- Closes the cable channel in the back of a robot's round neck collar, after the head's leads have been laid in.
- Datum: collar axis and the face that sits on the neck's hub, z = 0; y to the back. The collar is 64 mm across and reaches from z = -2, where its rim surrounds the hub's flange, up to z = 28.
- Its flat seat for the cover lies at y = 21.5, 39.4 wide, from z = 5.5 up, with pilot holes for 2.2 mm tapping screws at x = ±15, z = 19.
- The channel is 22 wide, from y = 16 to 24. The leads come in from behind, below z = 5.5, and leave at the top.
- The bundle is 7.6 mm thick; its stiffest lead is 3.2 mm. It must be held above the collar, so that turning and nodding don't pull on each other's slack.
- The collar turns 70 degrees each way in a 66 mm hole in the chest, whose underside is at z = 8.6.
- 20 a year.

The cover completes the collar's 64 mm round, so nothing catches as it turns in the chest's hole with 1 mm to spare. It is a PETG print, 39 mm wide for 0.2 mm of play at each side of its seat.

Its lower end does the real work. The leads come in under the chest and must bend upward into the channel. I slope the inside at 45 degrees, from the foot at z = 5.5, and round its upper edge with a 7 mm radius, more than twice the thickest lead. Printed upright, that slope is a fair overhang.

A post rises from the top edge, with a groove for a cable tie. It holds the bundle at z = 31, 3 mm above the collar's top, so each motion keeps its own loop. The screws sit outside the channel, with 3 mm of plastic under their heads, and the heads lie sunk in 4.8 mm wells inside the round.

The part in build123d (millimetres):

```python
"""Collar cover. It shuts the channel all round. The leads are tied to its post, so that yaw and pitch each keep their own slack.

Heights count from the table under the robot: the brief's z = 0 lies at 371 here.
"""

from build123d import *

ADD, CUT, KEEP = Mode.ADD, Mode.SUBTRACT, Mode.INTERSECT
ARMS = {1: "left", -1: "right"}
Y = Vector(0, 1, 0)
Z = Vector(0, 0, 1)
FAR = 150  # the length of a cut that runs right out of its piece
NECK_PITCH_Z = 417
CLEAR = {2: 2.4, 2.2: 2.6, 2.5: 2.9, 2.9: 3.4, 3: 3.4, 4: 4.5}
TIE_D = 13
TIE_W = 2.5
TIE_T = 1
BUNDLES = {"base": 9, "waist": 9, "neck": 7.6, "collar": 7.6, "head": 7, "left": 6, "right": 6}  # diameters
HUB_TOP = 36
WAIST_BUNDLE_Y = 45
TUBE = 15
NECK_HORN_Z = 335
ARM_TIE_X = 72
TRAY_Y = TUBE / 2
WELL_FLOOR = 4
COLLAR_D, COLLAR_Z = 64, (NECK_HORN_Z + HUB_TOP, 399)
CHANNEL, CHANNEL_Y = (22, 8, 3), 20  # the head's leads are laid into the collar's back, and shut in by a cover: width, depth, corner radius
HATCH_Y, HATCH_HALF, HATCH_FOOT, HATCH_LIP_R = 21.5, 19.5, 376.5, 7  # that cover, whose round lip leads them out under the chest's top
HATCH_SCREW_X, HATCH_SCREW_Z, HATCH_GRIP = 15, 390, 3


def site(at, axis, across=None):
    """A place whose z points along the axis."""
    return Plane(at, x_dir=across, z_dir=axis).location


def from_behind(points, y):
    return [site((x, y, z), Y) for x, z in points]


def block(xs, ys, zs, mode=ADD):
    """A box between two values each of x, y and z."""
    with Locations(tuple(sum(span) / 2 for span in (xs, ys, zs))):
        Box(*(abs(b - a) for a, b in (xs, ys, zs)), mode=mode)


def about(half):
    return -half, half


def rod(sites, d, start, end, mode=ADD):
    """A cylinder along each site's axis."""
    with Locations(*[s * Pos(0, 0, (start + end) / 2) for s in sites]):
        Cylinder(d / 2, abs(end - start), mode=mode)


def screw_holes(sites, size, grip, well=0, out=FAR):
    """Clearance holes under screw heads that bear at the sites, and wells for the heads."""
    rod(sites, CLEAR[size], -grip, 0.1, CUT)
    if well:
        rod(sites, well, 0, out, CUT)


def tie_middle(name):
    return TIES[name] * Pos((TIE_D - BUNDLES[name]) / 2, 0)


def tie_post(name, start, end):
    """A post along a bundle, with a groove for the tie."""
    with BuildPart(mode=Mode.PRIVATE) as post:
        block((BUNDLES[name] - TIE_D / 2, TIE_D / 2 + TIE_T), about(TIE_D / 2 + TIE_T), (start, end))
        add(ring(TIE_D, 2 * TIE_D, *about(TIE_W / 2 + 0.5)), mode=CUT)
    add(tie_middle(name) * post.part)


HERE = [Location()]
HATCH_SCREWS = from_behind([(x, HATCH_SCREW_Z) for x in about(HATCH_SCREW_X)], HATCH_Y + HATCH_GRIP)
TIES = {  # z runs along the bundle, and x points to the post
    "base": site((0, WAIST_BUNDLE_Y, 68), Z, -Y), "waist": site((0, WAIST_BUNDLE_Y, 167), Z, -Y), "neck": site((-33, 43, 305), Z, -Y),
    "collar": site((0, CHANNEL_Y + (CHANNEL[1] - BUNDLES["collar"]) / 2, COLLAR_Z[1] + 3), Z, Y), "head": site((42, -8, 49), Y, Z),
    **{arm: site((hand * ARM_TIE_X, TRAY_Y + TIE_D + TIE_T - BUNDLES[arm] / 2, 303), Z, -Y) for hand, arm in ARMS.items()},
}


def ring(bore, outside, low, high):
    with BuildPart() as part:
        rod(HERE, outside, low, high)
        rod(HERE, bore, low, high, CUT)
    return part.part


def collar_body():
    """The round of the neck with the channel of the head's leads, before it is parted into collar and cover."""
    low, high = COLLAR_Z
    with BuildPart() as body:
        rod(HERE, COLLAR_D, low - 2, high)
        fillet(body.edges().sort_by(Axis.Z)[-1], 1.5)
        with BuildSketch(Plane.XY.offset(high)):
            with Locations((0, CHANNEL_Y)):
                RectangleRounded(*CHANNEL)
        extrude(amount=low + WELL_FLOOR - high, mode=CUT)
    return body.part


wall, back = CHANNEL_Y + CHANNEL[1] / 2, COLLAR_D / 2
with BuildPart() as cover:
    add(collar_body())
    block(about(HATCH_HALF), (HATCH_Y, FAR), (HATCH_FOOT, COLLAR_Z[1]), KEEP)
    with BuildSketch(Plane.YZ):
        heel = back - 2
        Polygon((HATCH_Y, HATCH_FOOT), (heel, HATCH_FOOT), (wall, HATCH_FOOT + heel - wall), (wall, HATCH_SCREW_Z), (HATCH_Y, HATCH_SCREW_Z), align=None)
    extrude(amount=CHANNEL[0] / 2, both=True, mode=CUT)
    fillet(cover.edges().filter_by(Axis.X).sort_by_distance((0, wall, HATCH_FOOT + heel - wall))[0], HATCH_LIP_R)
    tie_post("collar", COLLAR_Z[1] - 2 - TIES["collar"].position.Z, 4)
    rod(HERE, COLLAR_D, HATCH_FOOT, NECK_PITCH_Z, KEEP)
    screw_holes(HATCH_SCREWS, 2.2, HATCH_GRIP, 4.8)

result = cover.part
```
